For a window remote we need the front shell: it frames three keys and closes onto a rear shell. Take the case's back face as height 0 and its middle as the centre.

The case is 44 x 112 x 10 mm with 7 mm corners, and the seam is at height 5 mm. There the rear shell has a tongue, 1 mm high, whose outer face lies 1.08 mm inside the case's outline. A 0.8 mm circuit board has its top at 3.8 mm. Tapping screws of 2.2 mm come through it from behind, at x = ±12 and y = 33 and -10, and end at 8.4 mm.

Each key is 12 mm wide and 11.8 mm long; their centres are at y = 22, 10 and -2. They lie flush with the front and travel 0.25 mm. Feet on their sides, 14.4 mm over both, have their tops at 8.4 mm and must keep the keys from falling out. It is used indoors; 20,000 are made a year.

The three keys stand only 0.2 mm apart, too little for bars between them, so they share one window of 12.4 x 36.2 mm. It is 2 mm narrower than the keys' feet and holds them in. With a face 1.3 mm thick, the feet have 0.3 mm of play under it, so the keys rest on their switches and don't jam.

Four posts hang from the face down to 3.8 mm and press the board against the rear shell. Their 1.85 mm holes let the 2.2 mm screws cut their own thread. The holes end 1 mm under the front's surface, beyond the screws' tips, so the front stays closed.

The side walls are 2 mm thick. Along the seam their inner half is cut back 1.1 mm deep, which takes the 1 mm tongue and lets the outer edges meet first.

ABS suits an indoor hand-held case and moulds well at these walls. Everything draws along one axis; the outer edge is rounded by 1.2 mm.

The model, in build123d:

```python
"""Remote front."""

import math
from build123d import *

TACT_H = 4.3
KEY_RISE = 1.9
KEY_GAP = 0.2
PILOT = 1.8  # for 2.2 mm tapping screws
REMOTE_W, REMOTE_L, REMOTE_T, REMOTE_R, REMOTE_WALL = 44, 112, 10, 7, 1.3
REMOTE_KEY, REMOTE_KEY_Y = (12, 11.8), 10
REMOTE_BOARD_T = 0.8
REMOTE_SCREWS = [(-12, 33), (12, 33), (-12, -10), (12, -10)]
REMOTE_BOARD_Z = REMOTE_T - KEY_RISE - TACT_H - REMOTE_BOARD_T
ON_FLOOR = (Align.CENTER, Align.CENTER, Align.MIN)
CUT = Mode.SUBTRACT


def lean(height, draft):
    return abs(height) * math.tan(math.radians(draft))


def pad(x, y, width, length, z0, z1, draft=1.0, r=0.0, mode=Mode.ADD):
    """A block of that size at z0, which narrows by its draft on the way to z1."""
    ends = []
    for z, less in ((z0, 0), (z1, lean(z1 - z0, draft))):
        with BuildSketch(Plane.XY.offset(z)) as end, Locations((x, y)):
            if r:
                RectangleRounded(width - 2 * less, length - 2 * less, r - less)
            else:
                Rectangle(width - 2 * less, length - 2 * less)
        ends.append(end.sketch.face())
    loft(ends, ruled=True, mode=mode)


def boss(places, d, z0, z1, draft=1.0, mode=Mode.ADD):
    """Round bosses, or cored holes, of diameter d at z0, which narrow by their draft on the way to z1."""
    low, high = (d / 2, d / 2 - lean(z1 - z0, draft))[::1 if z1 > z0 else -1]
    with Locations(*[(x, y, min(z0, z1)) for x, y in places]):
        if draft:
            Cone(low, high, abs(z1 - z0), align=ON_FLOOR, mode=mode)
        else:
            Cylinder(d / 2, abs(z1 - z0), align=ON_FLOOR, mode=mode)


def pillar(places, d, floor, tip):
    """Bosses that measure d at their tip."""
    boss(places, d + 2 * lean(tip - floor, 1), floor, tip)


def key_window(size, middle, top, face):
    pad(0, middle, size[0] + 2 * KEY_GAP, 3 * size[1] + 4 * KEY_GAP, top, top - face, -1, 0.6, CUT)


SEAM_Z = REMOTE_T / 2
REMOTE_SIDE = 2
LAP = 1


def remote_shell(outer, edge):
    way = 1 if outer > SEAM_Z else -1
    with BuildPart() as shell:
        pad(0, 0, REMOTE_W, REMOTE_L, SEAM_Z, outer, 1.5, REMOTE_R)
        fillet(shell.faces().sort_by(Axis.Z)[-1 if way > 0 else 0].edges(), edge)
        pad(0, 0, REMOTE_W - 2 * REMOTE_SIDE, REMOTE_L - 2 * REMOTE_SIDE, SEAM_Z, outer - way * REMOTE_WALL, 1.5, REMOTE_R - REMOTE_SIDE, CUT)
    return shell.part


under, board_top = REMOTE_T - REMOTE_WALL, REMOTE_BOARD_Z + REMOTE_BOARD_T
with BuildPart() as front:
    add(remote_shell(REMOTE_T, 1.2))
    pad(0, 0, REMOTE_W - REMOTE_SIDE, REMOTE_L - REMOTE_SIDE, SEAM_Z, SEAM_Z + LAP + 0.1, 1.5, REMOTE_R - REMOTE_SIDE / 2, CUT)
    key_window(REMOTE_KEY, REMOTE_KEY_Y, REMOTE_T, REMOTE_WALL)
    pillar(REMOTE_SCREWS, 4.6, under, board_top)
    boss(REMOTE_SCREWS, PILOT + 0.05, board_top, under + 0.3, 0.5, CUT)

result = front.part
```
